This piece closes a robot's pedestal and carries the waist drive. Heights are from the pedestal's top face.

- Pedestal: Ø208 seat 11 deep, twelve M6 on Ø226.
- Drive: its Ø142 flange rests at −88, its Ø116 case hangs below. Twelve M5 on Ø132 come from above and reach 10 mm past the flange.
- Turning hub above the gear: Ø122 at −30, widening to Ø180 at +19, then a Ø210 rim up to +30.
- Turntable: Ø244, from +27. Its rubber seal runs on a loose stainless ring, Ø212 to Ø238 and 1.5 thick, whose top must lie at +26.
- Stop: a tooth 9° wide turns with the hub at radii 86.5 to 101.5, down to +7.5. Halt it 167° either side of centre; it hits with 8.5 kN.

A crash tilts the joint with 1,000 N m. The site's earth strap needs an M10 thread outside the pedestal. Coolant and swarf reach the rim. We build 300 a year.

The drive has to hang 88 mm below the pedestal's top, so the plate becomes a bowl with a rim. That shape suits a sand casting in A356, heat treated to T6 and milled from both sides.

The bowl's floor is 14 mm thick, which gives the M5 screws their full 10 mm of thread. Its wall grows from about 8 to 9.5 mm toward the rim, so that the rim can feed it as it freezes.

The rim is 26 mm high. Its M6 heads sink 11 mm, and the stainless ring lies over them in a recess 1.5 mm deep. That keeps the seal's track flat and lifts out when the screws are needed.

The stop is a cast lug 17° wide on a ledge inside the rim: 180 − 167 − 4.5 = 8.5° to each side. It meets the tooth over about 10.5 × 10 mm, so 8.5 kN presses 81 MPa. Two ears outside the rim each have an M10 thread from below, and the earth strap takes one of them.

CAD program (FreeCAD, mm):

```python
"""Waist plate. Here z = 0 is the underside of the pedestal's foot; the top face, from which the brief's heights count, lies at z = 275."""

import math
import FreeCAD as App
import Part
from FreeCAD import Vector

LIMIT = {"waist": 165}
RIM_FIT = 0.2
LEAD = 0.5  # lead-in chamfer
CAST_BREAK = 0.5  # where a cut face meets the cast skin within reach of a hand
STOCK = 2.5  # machining stock a side in cored holes
DRAFT = 1.5
PITCH = {5: 0.8, 10: 1.5}
CLEARANCE = {6: 6.6}
COUNTERBORE = {6: 11}
MARK_D, MARK_L = 3, 5  # zero marks: with an axis at 0, one pin lies in the flutes on both sides of its seam
REDUCER_D, REDUCER_HIGH, REDUCER_FLANGE = 142, 42, 8
REDUCER_M, REDUCER_CIRCLE, REDUCER_SCREWS = 5, 132, 12
MOTOR_CASE = 116
Z = Vector(0, 0, 1)


def polar(radius, angle):
    return radius * math.cos(math.radians(angle)), radius * math.sin(math.radians(angle))


def ring(circle, count, phase=0):
    return [polar(circle / 2, phase + 360 * k / count) for k in range(count)]


PEDESTAL_H = 275
RIM_SPOTS = ring(226, 12, 15)
PEDESTAL_SEAT_D = 208
RIM_D, RIM_TOP, RIM_ROUND = 270, 301, 8
EAR_R, EAR_CIRCLE, EAR_ANGLES, EAR_BLEND = 14, 302, (182, 28), 14
WAIST_OUT_Z = 237  # the reducer's output face
WAIST_BRIM_Z = WAIST_OUT_Z - REDUCER_HIGH
WAIST_SEAT_Z = WAIST_BRIM_Z - REDUCER_FLANGE
SEAT_WALL = 14  # under a large reducer
BOWL_Z = WAIST_SEAT_Z - SEAT_WALL
BOWL_FLOOR_D, BOWL_MOUTH_D, LEDGE_Z, LEDGE_D, RIM_SPIGOT_H = 152, 182, 281, 212, 6
BOWL_FOOT_D, BOWL_TOP_D = 163, 197  # outside: the wall grows from 8 to 9.5 toward the rim, which feeds it
RIM_SPIGOT_D = PEDESTAL_SEAT_D - RIM_FIT
LUG_TOP = 292.5  # of the stop lug on the ledge
WEAR_SEAT_D, WEAR_SEAT_DEPTH = 238, 1.5  # for the stainless ring on which the waist seal runs; it is bedded in sealant, and lifts out for the screws under it
BOWL_RELIEF_D = MOTOR_CASE + 4  # cored under the pilot, so that the cutter runs out
TABLE_D = 244
TOOTH_HALF = 4.5
LUG_HALF = 180 - (LIMIT["waist"] + 2) - TOOTH_HALF


def about_z(points):
    """A round body, from the corners of half its section: (diameter, height), and the radius of a rounded corner."""
    corners = [Vector(d / 2, 0, height) for d, height, *_ in points]
    bends = []
    for k, (corner, point) in enumerate(zip(corners, points)):
        if len(point) == 2:
            bends.append([corner])
            continue
        radius = point[2]
        back = (corners[k - 1] - corner).normalize()
        ahead = (corners[(k + 1) % len(corners)] - corner).normalize()
        half = back.getAngle(ahead) / 2
        start = corner + back * (radius / math.tan(half))
        end = corner + ahead * (radius / math.tan(half))
        middle = corner + (back + ahead).normalize() * (radius / math.sin(half) - radius)
        bends.append([start, middle, end])
    edges = []
    for k, bend in enumerate(bends):
        edges.append(Part.LineSegment(bends[k - 1][-1], bend[0]).toShape())
        if len(bend) == 3:
            edges.append(Part.Arc(*bend).toShape())
    return Part.Face(Part.Wire(edges)).revolve(Vector(0, 0, 0), Z, 360)


def rim_outline(z, inset):
    """The rim with its two ears, drawn in by `inset`."""
    rim, ear, blend = RIM_D / 2 - inset, EAR_R - inset, EAR_BLEND + inset
    # centre of the blend between rim and ear
    reach, y = RIM_D / 2 + EAR_BLEND, EAR_R + EAR_BLEND
    x = math.sqrt(reach ** 2 - y ** 2)
    root = math.degrees(math.atan2(y, x))
    dx, dy = polar(blend, 225 + root / 2)
    tip = EAR_CIRCLE / 2

    def at(angle, px, py):
        c, s = polar(1, angle)
        return Vector(px * c - py * s, px * s + py * c, z)

    edges = []
    for k, angle in enumerate(EAR_ANGLES):
        following = EAR_ANGLES[1 - k]
        p = [at(angle, px, py) for px, py in (
            (x * rim / reach, -y * rim / reach), (x + dx, -y - dy), (x, -ear),
            (tip, -ear), (tip + ear, 0), (tip, ear),
            (x, ear), (x + dx, y + dy), (x * rim / reach, y * rim / reach))]
        edges += [
            Part.Arc(p[0], p[1], p[2]).toShape(),
            Part.LineSegment(p[2], p[3]).toShape(),
            Part.Arc(p[3], p[4], p[5]).toShape(),
            Part.LineSegment(p[5], p[6]).toShape(),
            Part.Arc(p[6], p[7], p[8]).toShape(),
            Part.Arc(p[8], at(angle + (following - angle) % 360 / 2, rim, 0),
                     at(following, x * rim / reach, -y * rim / reach)).toShape(),
        ]
    return Part.Wire(edges)


def bore(d, z, depth, spot=(0, 0)):
    """A round cut, from z down."""
    return Part.makeCylinder(d / 2, depth, Vector(spot[0], spot[1], z - depth))


def waist_plate_body():
    spigot_z = PEDESTAL_H - RIM_SPIGOT_H
    high = RIM_TOP - PEDESTAL_H
    rim = Part.makeLoft([rim_outline(PEDESTAL_H, 0),
                         rim_outline(RIM_TOP, high * math.tan(math.radians(DRAFT)))], True, True)
    rim = rim.makeFillet(RIM_ROUND, [e for e in rim.Edges if e.BoundBox.ZMin > RIM_TOP - 0.1])
    rim = rim.makeChamfer(CAST_BREAK, [e for e in rim.Edges if e.BoundBox.ZMax < PEDESTAL_H + 0.1])
    bowl = about_z([(0, BOWL_Z), (BOWL_FOOT_D, BOWL_Z, 5), (BOWL_TOP_D, spigot_z, 3),
                    (RIM_SPIGOT_D + 2 * STOCK, spigot_z), (RIM_SPIGOT_D + 2 * STOCK + 1, PEDESTAL_H), (0, PEDESTAL_H)])
    return rim.fuse(bowl).removeSplitter()


def waist_plate_room():
    pilot, recess, floor = MOTOR_CASE - 2 * STOCK, LEDGE_D - 2 * STOCK, WAIST_SEAT_Z + STOCK
    room = about_z([(0, BOWL_Z), (BOWL_RELIEF_D, BOWL_Z), (pilot, BOWL_Z + 4), (pilot, floor), (BOWL_FLOOR_D, floor, 3), (BOWL_MOUTH_D, LEDGE_Z),
                    (recess, LEDGE_Z, 3), (recess, RIM_TOP), (0, RIM_TOP)])
    lug_h = LUG_TOP + STOCK - LEDGE_Z
    lug = Part.makeCylinder(LEDGE_D / 2, lug_h, Vector(0, 0, LEDGE_Z), Z, 2 * LUG_HALF)
    lug = lug.cut(Part.makeCylinder(BOWL_MOUTH_D / 2, lug_h, Vector(0, 0, LEDGE_Z)))
    lug.rotate(Vector(0, 0, 0), Z, 270 - LUG_HALF)
    return room.cut(lug)


piece = waist_plate_body().cut(waist_plate_room())

# spigot under the rim
spigot_z = PEDESTAL_H - RIM_SPIGOT_H
outer = EAR_CIRCLE + 2 * EAR_R + 8
cuts = [about_z([(RIM_SPIGOT_D - 2 * LEAD, spigot_z), (outer, spigot_z), (outer, PEDESTAL_H),
                 (RIM_SPIGOT_D, PEDESTAL_H), (RIM_SPIGOT_D, spigot_z + LEAD)])]

# recess and wear seat in the rim, face and pilot in the bowl
cuts += [
    bore(LEDGE_D, RIM_TOP, RIM_TOP - LUG_TOP),
    bore(WEAR_SEAT_D, RIM_TOP, WEAR_SEAT_DEPTH),
    bore(REDUCER_D + 4, WAIST_SEAT_Z + STOCK, STOCK),
    bore(MOTOR_CASE, WAIST_SEAT_Z, SEAT_WALL - 1),
    Part.makeCone(MOTOR_CASE / 2, MOTOR_CASE / 2 + 1, 1, Vector(0, 0, WAIST_SEAT_Z - 1)),
]

# threads for the reducer, right through the seat
for spot in ring(REDUCER_CIRCLE, REDUCER_SCREWS, 180 / REDUCER_SCREWS):
    cuts.append(bore(REDUCER_M, WAIST_SEAT_Z, SEAT_WALL + 2, spot))

# counterbored holes in the rim
for spot in RIM_SPOTS:
    cuts.append(bore(CLEARANCE[6], RIM_TOP, RIM_TOP - PEDESTAL_H, spot))
    cuts.append(bore(COUNTERBORE[6], RIM_TOP, 11, spot))

# threads in the ears, from below, for the site's bonding strap; the seats stay bare
ear_m, ear_depth = 10, 19
for angle in EAR_ANGLES:
    x, y = polar(EAR_CIRCLE / 2, angle)
    cuts.append(Part.makeCylinder(ear_m / 2, ear_depth, Vector(x, y, PEDESTAL_H)))
    cuts.append(Part.makeCylinder((ear_m - PITCH[ear_m]) / 2, ear_depth + 2 * PITCH[ear_m], Vector(x, y, PEDESTAL_H)))

# zero mark
cuts.append(bore(MARK_D, RIM_TOP, MARK_L, polar(TABLE_D / 2, 90)))

for tool in cuts:
    piece = piece.cut(tool)

result = piece.removeSplitter()
Part.show(result)
```
